A child's fingertip has to work a tiny slide switch inside a toy's battery block, of which 30,000 are built each year. The switch's lever is 1.3 mm long in the direction of travel, 0.8 mm high, and stands 1.5 mm out of the switch's face; it moves 1.5 mm to either side of its middle. With the lever's centre on that face as datum, the block's wall has a window 6.6 mm wide and 3.7 mm high, centred 0.4 mm above the lever. The wall's outer face is 2.8 mm out there, and is dished by 0.6 mm round the window. The switch is 1.4 mm high and stands on a board, which is notched 7 mm wide back to the switch's face. The piece goes on last, from outside, when the block is already closed.

The lever ends 1.3 mm behind the wall's outer face, so it needs a cap that brings it out to the finger. Acetal slides along the window's edge without sticking, and moulding gives the small pocket its accuracy.

The cap is 3.2 mm wide: with 3.0 mm of travel it leaves 0.2 mm at each end of the window, so the switch stops it and not the wall. It is 3.4 mm high and set 0.4 mm above the lever, which centres it in the window with 0.15 mm above and below. Its lower edge lies 0.6 mm below the board's top, in the notch.

The pocket is 0.05 mm smaller than the lever both ways. The chamfer at its mouth catches the lever up to 0.17 mm off centre. That covers the play above and below, but not the 1.7 mm that the window leaves to either side, so a jig centres the cap on the lever, set to its middle, as it is pressed on from outside. The cap stops 0.15 mm short of the switch's face and can't rub there. Three ribs 0.4 mm high give the fingertip a hold. They stand only 0.2 mm outside the wall, and the dish lets the finger reach them.

The part in FreeCAD (millimetres):

```python
"""Switch slider. A cap on the switch's lever, which lies along z; three ribs across its face give the fingertip a hold.

The origin is level with the lever's centre, 0.15 out from the switch's face; x runs along the travel, y up and z outward."""

import math

import FreeCAD as App
import Part
from FreeCAD import Vector

PITCH = 8
DRAFT = 0.6
SWITCH_BODY = (9.7, 2.6, 1.4)
SWITCH_LEVER = (1.3, 1.5, 0.8)
SWITCH_Y = 11.7
SLIDER_W, SLIDER_H, SLIDER_UP = 3.2, 3.4, 0.4  # pressed on the lever from outside; the sound of the block's buzzer gets out beside it
SLIDER_PLAY, SLIDER_GRIP = 0.15, 0.05
SLIDER_RIB, SLIDER_RIB_PITCH = 0.4, 1.1
SLIDER_POCKET = SWITCH_LEVER[1] - SLIDER_PLAY
SLIDER_Y = SWITCH_Y + SWITCH_BODY[1] / 2 + SLIDER_PLAY


def outline(inset, z):
    x, y, r = SLIDER_W / 2 - 0.3, SLIDER_H / 2 - 0.3, 0.3 - inset
    centres = [(x, y), (-x, y), (-x, -y), (x, -y)]
    arcs = [
        Part.makeCircle(r, Vector(cx, SLIDER_UP + cy, z), Vector(0, 0, 1), 90 * i, 90 * (i + 1))
        for i, (cx, cy) in enumerate(centres)
    ]
    edges = []
    for arc, following in zip(arcs, arcs[1:] + arcs[:1]):
        edges += [arc, Part.makeLine(arc.Vertexes[-1].Point, following.Vertexes[0].Point)]
    return Part.Wire(edges)


face = 2 * PITCH - SLIDER_Y - SLIDER_RIB
slider = Part.makeLoft([outline(0, 0), outline(face * math.tan(math.radians(DRAFT)), face)], True, True)

rib_length = 2 * (SLIDER_H / 2 - 0.5)
rib_y = SLIDER_UP - rib_length / 2
rib_top = SLIDER_RIB - SLIDER_RIB / math.tan(math.radians(60))
ribs = []
for x in (-SLIDER_RIB_PITCH, 0, SLIDER_RIB_PITCH):
    profile = Part.makePolygon([
        Vector(x - SLIDER_RIB, rib_y, face),
        Vector(x + SLIDER_RIB, rib_y, face),
        Vector(x + rib_top, rib_y, face + SLIDER_RIB),
        Vector(x - rib_top, rib_y, face + SLIDER_RIB),
        Vector(x - SLIDER_RIB, rib_y, face),
    ])
    ribs.append(Part.Face(profile).extrude(Vector(0, rib_length, 0)))
slider = slider.multiFuse(ribs).removeSplitter()

pocket_w, pocket_h = SWITCH_LEVER[0] - SLIDER_GRIP, SWITCH_LEVER[2] - SLIDER_GRIP
slider = slider.cut(Part.makeBox(pocket_w, pocket_h, SLIDER_POCKET, Vector(-pocket_w / 2, -pocket_h / 2, 0)))
mouth = [
    e for e in slider.Edges
    if e.BoundBox.ZMax < 0.01 and abs(e.CenterOfMass.x) < SWITCH_LEVER[0] and abs(e.CenterOfMass.y) < SWITCH_LEVER[2]
]
slider = slider.makeChamfer(0.2, mouth)

result = slider
Part.show(result)
```
